We need the front cap of a patrol robot's hull. Datum: rear axle, centreline, ground; x right, y forward, z up.

It bears on a flat frame plate at y = 1072, with M5 threads at x = ±35, z = 365 and 475. Headlamps with 22 mm studs sit at (±85, 440). High up, at z = 547, a 32 mm camera looks ahead at x = 0, and two sensors at x = ±72, each with two 17 mm heads 20 apart. Two low sensors stand on the front at z = 280; their leads need 17.5 mm holes at x = ±62.

The hull's sides end at y = 1020, 267 mm from the centre, between z = 492 and 585. They are ABS, fixed to the aluminium frame at y = 266, and grow forward when warm. A seal lies on the top edge at 585. Below z = 420 the tyres leave x = ±165. Stay behind y = 1180. Outdoors, −25 to 55 °C; 100 a year.

A large thin cover at 100 a year suits thermoforming: 5 mm ABS sheet over one tool, then trimmed, drilled and painted. The draw stretches the sheet to about one and a half times its area, which leaves a wall of about 3 mm.

Two needs shape it. At the top a wide band must continue the hull's sides and carry camera and sensors. Below, the tyres ask for a narrow front. So a band runs round to y = 1135, and under it a chin stands back at y = 1075. Its 3 mm wall then rests on the frame plate at 1072, where four 5.5 mm holes take the screws.

Both are drawn forward with 3° of draft, so the part leaves its tool in one pull. The chin's front edges are rounded to 15 mm and the band's lower edge to 7 mm, which keeps the sheet from thinning too much. Sheet can't fill a sharp inner corner either, so the one where the chin meets the band has a radius of 5 mm outside and 8 mm inside. The band's front is flat to about x = ±112, so the sensors sit flush.

The cap starts at y = 1023, 3 mm from the sides. From 20 to 55 °C the 754 mm of side ahead of its fixing outgrows the frame by 754 × 35 × (90 − 23) × 10⁻⁶ = 1.8 mm, and the cap's own edge comes back 0.1 mm, so with a gap of 1.5 mm the two would meet and push. 3 mm leaves 1.1 mm to spare for sun on the skin. The ledge that is bonded inside the cap's top edge, under the seal, needs the same gap: its designer is asked to start it at y = 1023 too. The top edge is trimmed level at z = 585 for the seal.

CAD program (CadQuery, mm):

```python
"""Nose."""

import math
import cadquery as cq

SIDES = (-1, 1)
CLEAR = {3: 3.4, 4: 4.5, 5: 5.5, 6: 6.6, 8: 9, 10: 11}


def outline(corners, inset=0, plane="XY", origin=(0, 0, 0)):
    """A closed wire through corners (u, v) or (u, v, radius), counter-clockwise, drawn in by inset."""
    points = [cq.Vector(c[0], c[1], 0) for c in corners]
    ends = []
    for k, p in enumerate(points):
        a = (p - points[k - 1]).normalized()
        b = (points[(k + 1) % len(points)] - p).normalized()
        turn = math.atan2(a.cross(b).z, a.dot(b))
        inward = cq.Vector(-a.y - b.y, a.x + b.x, 0).normalized()
        p, way = p + inward * (inset / math.cos(turn / 2)), math.copysign(1, turn)
        r = max(corners[k][2] - way * inset, 0) if len(corners[k]) > 2 else 0
        run = r * abs(math.tan(turn / 2))
        middle = p + inward * (way * r * (1 / math.cos(turn / 2) - 1)) if r else None
        ends.append((p - a * run, middle, p + b * run))
    wire = cq.Workplane(plane, origin=origin).moveTo(ends[-1][2].x, ends[-1][2].y)
    for start, middle, end in ends:
        wire = wire.lineTo(start.x, start.y)
        if middle is not None:
            wire = wire.threePointArc((middle.x, middle.y), (end.x, end.y))
    return wire.close()


def both(half):
    """The corners of a symmetric outline from those of its right half."""
    return [*half, *((-c[0], *c[1:]) for c in reversed(half) if c[0])]


def oblong(w, h, u=0, v=0):
    return [(u + i * w / 2, v + j * h / 2) for i, j in ((-1, -1), (1, -1), (1, 1), (-1, 1))]


def corners_of(w, h):
    return [(i * w / 2, j * h / 2) for j in SIDES for i in SIDES]


WALL = 3
DRAFT = 3
EDGE_R = 7
BAND_Z = 497
BAND_TOP = 590
HULL_TOP, HULL_GAP = BAND_TOP - 5, 3  # a seal lies on the top edge; the gap is for the hull's sides, which grow by 1.8 at 55 C
WAIST_Y = 470
NOSE_SEAM = 1020
TAIL_Y, NOSE_Y = -158, 1135
PLAN = both([(172, TAIL_Y, 130), (308, -15, 220), (368, WAIST_Y, 2200), (308, 955, 150), (195, NOSE_Y, 150)])
CHIN_Y, CHIN_X, CHIN_Z = 1075, 140, 205
CHIN_ROOT_R = 5  # outside, where the chin meets the band; sheet can't fill a sharp corner


def drafted(corners, inset, near, far, draft=DRAFT):
    """A body from y = near back to y = far that widens by the draft."""
    grown = inset - (near - far) * math.tan(math.radians(draft))
    wires = [
        outline(corners, inset, "XZ", (0, near, 0)).val(),
        outline(corners, grown, "XZ", (0, far, 0)).val(),
    ]
    return cq.Workplane(obj=cq.Solid.makeLoft(wires, True))


def band_end(inset, tip, base):
    """The band round one end of the hull, drawn toward the tip."""
    return (
        drafted(oblong(800, 120, v=BAND_Z + 60), inset, tip, base)
        .intersect(outline(PLAN, inset).extrude(BAND_TOP + 60))
        .edges()
        .filter(lambda e: e.Center().z < BAND_Z + 10 and e.Center().y > base + 1)
        .fillet(EDGE_R - inset)
    )


def nose_body(inset):
    base = NOSE_SEAM - 15
    chin = (
        drafted(
            both([(CHIN_X - 30, CHIN_Z, 25), (CHIN_X, 395, 40), (CHIN_X + 55, BAND_Z + 30)]),
            inset, CHIN_Y - inset, base,
        )
        .edges()
        .filter(lambda e: e.Center().y > CHIN_Y - 10 and e.Center().z < BAND_Z)
        .fillet(15 - inset)
    )

    def at_root(edge):
        m = edge.Center()
        return abs(m.z - BAND_Z) < 10 and abs(m.x) < CHIN_X + 60 and base + 1 < m.y < CHIN_Y + 5

    return band_end(inset, NOSE_Y + 5, base).union(chin).edges().filter(at_root).fillet(CHIN_ROOT_R + inset)


NOSE_SCREWS = [(x, 420 + z) for x, z in corners_of(70, 110)]
HEADLAMPS = [(s * 85, 440) for s in SIDES]
BAND_MID = 547
SONAR_PITCH = 20
SONAR_D = 17
NOSE_SONAR_X, POD_Z, POD_LEAD_X = 72, 280, 62  # the low pair stands in pods on the chin, turned toward the wheel tracks
NOSE_SONARS = [(s * NOSE_SONAR_X + t * SONAR_PITCH / 2, BAND_MID) for s in SIDES for t in SIDES]
POD_LEADS = [(s * POD_LEAD_X, POD_Z) for s in SIDES]

NOSE_HOLES = [
    (NOSE_Y, SONAR_D + 0.5, NOSE_SONARS),
    (NOSE_Y, 32.2, [(0, BAND_MID)]),
    (CHIN_Y, CLEAR[5], NOSE_SCREWS),
    (CHIN_Y, 22.5, HEADLAMPS),
    (CHIN_Y, SONAR_D + 0.5, POD_LEADS),
]

limits = (
    cq.Workplane("XY", origin=(0, NOSE_SEAM + HULL_GAP, 0))
    .box(800, 1300 - NOSE_SEAM - HULL_GAP, HULL_TOP, centered=(True, False, False))
)
result = nose_body(0).cut(nose_body(WALL)).intersect(limits)
for y, d, points in NOSE_HOLES:
    result = result.cut(
        cq.Workplane("XZ", origin=(0, y + 1, 0)).pushPoints(points).circle(d / 2).extrude(WALL + 2)
    )
```
